For a drone's main wheel:

- Job: stop the aircraft together with a second disc on the other wheel.
- Datum: the wheel's axis and the flat seat on its hub, 56 mm across.
- Hub: four M4 threads on a 46 mm circle, and a 32 mm bearing in the middle that must pass through the disc.
- Caliper: starts at a radius of 35 mm. Its slot is open out to 52 mm and 2.6 mm wide.
- Energy: 92 kg from 20 m/s, shared by both discs, so 9.2 kJ each.
- Torque: up to 30 N m, where the tyre slips.
- Rain, wet grass and mud.
- Needed: 24 a year.

Heat sets the size. A disc 100 mm across and 2 mm thick weighs about 100 g with its holes, so 9.2 kJ warms it by roughly 180 K in one stop. That is acceptable for steel, and it can cool before the next flight. Two millimetres also leaves 0.3 mm a side in the caliper's slot.

Type 304 sheet needs no coating, which the pads would rub off anyway. The disc is laser-cut in one pass and tumbled to take off the burrs.

The bore is 34 mm, so the bearing passes through it. Four 4.5 mm holes on the 46 mm circle take the screws. At 30 N m each carries about 330 N, which the clamped joint holds easily.

Two rings of twelve 5 mm holes, on 88 and 74 mm circles, lie in the band under the caliper. They are staggered by 15°, and their edges wipe water and mud from the pads.

CAD program (CadQuery, mm):

```python
"""Brake disc."""

import math
import cadquery as cq

CLEAR = {2.5: 2.9, 3: 3.4, 4: 4.5, 5: 5.5, 6: 6.6, 8: 8.4}
DISC_D = 100
DISC_T = 2
DISC_BORE = 34
DISC_CIRCLE = 46


def ring_of(diameter, count=4, start=45):
    return [(diameter / 2 * math.cos(a), diameter / 2 * math.sin(a)) for a in (math.radians(start + 360 * k / count) for k in range(count))]


result = (
    cq.Workplane("XY")
    .circle(DISC_D / 2)
    .circle(DISC_BORE / 2)
    .pushPoints(ring_of(DISC_CIRCLE))
    .circle(CLEAR[4] / 2)
    .pushPoints(ring_of(DISC_D - 12, 12, 0) + ring_of(DISC_D - 26, 12, 15))
    .circle(2.5)
    .extrude(DISC_T)
)
```
